- Seals the joint between two aluminium gear housings against splash water and oil, -40 to +100 °C. 20,000 a year.
- It lies in a groove 1.6 mm wide and 1.2 mm deep in one housing. The other housing's flat face closes metal to metal on the first.
- The groove's centreline is a belt laid round circles, given as (y, z, radius) from the output rod's axis and mirrored about y = 0: (15.6, -25.05, 4.78), (26, -26.5, 4.53 pressed in from outside), (24.45, -16.5, 4.78), (0, 0, 29.83), (24.45, 45.5, 4.78), (26, 55.5, 4.53 pressed in), (17.7, 55.1, 3.58), (0, 42, 24.23).
- Four M5 screws at y = ±26, z = 55.5 and -26.5 close the joint, outside the seal.
- It must go in by hand without twisting.

The path winds in and out past the screws, so a round cord would have to be forced into every bend. I mould the ring to the groove's own shape, pressed in nitrile rubber, and it drops in.

The section is 1.1 mm wide and 1.5 high. It stands 0.3 mm proud, and the closed joint squeezes it by 20%. Rubber needs somewhere to go: with its corners rounded at 0.35 mm the section has about 1.55 mm², and the groove has 1.92. It fills 80%, so the housings still meet metal to metal. Along most of the ring, 0.25 mm of play on each side also lets it go in easily.

A plain ring can twist, though. Across its rounded corners the section measures 1.59 mm, so it can roll over in the 1.6 mm groove; on its side it is only 1.1 mm high, lies 0.1 mm below the joint face and leaks. So the ring has ribs on both sides, 0.25 mm deep, 0.7 high and 1 long, every 15 mm. They fill the groove's width and keep the ring upright: from corner to corner of two opposite ribs it measures 1.75 mm. Even there the section, about 1.9 mm², stays within the groove's 1.92, and over the whole ring the rubber fills 82%.

The rounded corners leave a narrow flat, 0.4 mm wide, on each sealing face, which raises the pressure there. The mould parts at half height, round the side of the ring, so that no flash crosses a sealing face.

The model, in CadQuery:

```python
"""Housing seal. Drawn at its free height, 0.3 proud of its groove.

x and y here are the brief's y and z, from the output rod's axis; z = 0 is the groove's floor.
"""

import math
import cadquery as cq

MOTOR_Z = 42  # motor axis above the rod
CLEARANCE = {2: 2.2, 3: 3.4, 4: 4.5, 5: 5.5}  # holes for metric screws
FLANGE_HALF = 31.6
EAR_Y, EAR_TOP, EAR_BOTTOM = 26, 55.5, -26.5
FLANGE_WALL, MOTOR_ROOM_R, SHOULDER = 3.55, 22.45, (17.7, 55.1)
SEAL_GROOVE_W = 1.6
SEAL_W = 1.1
SEAL_H = 1.5
RIB_L, RIB_H, RIB_PITCH = 1, 0.7, 15  # ribs on both sides fill the groove's width, so that the ring can't roll over


def belt(*circles):
    """The outline of a belt laid anticlockwise round circles (u, v, radius); one of negative radius presses it in."""
    runs = []
    for (u0, v0, r0), (u1, v1, r1) in zip(circles, circles[1:] + circles[:1]):
        out = math.atan2(v1 - v0, u1 - u0) - math.acos((r0 - r1) / math.hypot(u1 - u0, v1 - v0))
        runs.append(((u0 + r0 * math.cos(out), v0 + r0 * math.sin(out)), (u1 + r1 * math.cos(out), v1 + r1 * math.sin(out))))
    outline = cq.Workplane("XY").moveTo(*runs[0][0])
    for (_, b), (c, _) in zip(runs, runs[1:] + runs[:1]):
        outline = outline.lineTo(*b).tangentArcPoint(c, relative=False)
    return outline.close()


def gear_room(grow=0):
    """The inside of both flanges: an even wall all round, which passes inside the four screws."""
    side, boss = FLANGE_HALF - FLANGE_WALL - 3.6, -FLANGE_WALL - CLEARANCE[5] / 2
    right = [(EAR_Y - 10.4, FLANGE_WALL + 3 - FLANGE_HALF, 3), (EAR_Y, EAR_BOTTOM, boss), (side, EAR_BOTTOM + 10, 3), (0, 0, FLANGE_HALF - FLANGE_WALL),
             (side, EAR_TOP - 10, 3), (EAR_Y, EAR_TOP, boss), (*SHOULDER, 1.8)]
    circles = [*right, (0, MOTOR_Z, MOTOR_ROOM_R), *[(-y, z, r) for y, z, r in reversed(right)]]
    return belt(*[(y, z, r + grow) for y, z, r in circles])


def seal_band(width, height):
    outer = gear_room((FLANGE_WALL + width) / 2).extrude(height)
    inner = gear_room((FLANGE_WALL - width) / 2).extrude(height)
    return outer.cut(inner)


seal = seal_band(SEAL_W, SEAL_H).faces("|Z").edges().fillet(0.35)

path = gear_room(FLANGE_WALL / 2).val()  # the groove's centreline
count = round(path.Length() / RIB_PITCH)
ribs = [k / count for k in range(count)]
for t in ribs:
    plane = cq.Plane(origin=path.positionAt(t), xDir=path.tangentAt(t), normal=(0, 0, 1))
    rib = cq.Workplane(plane).workplane(offset=SEAL_H / 2).box(RIB_L, SEAL_GROOVE_W, RIB_H)  # each makes a rib on either side
    seal = seal.union(rib)

result = seal
```
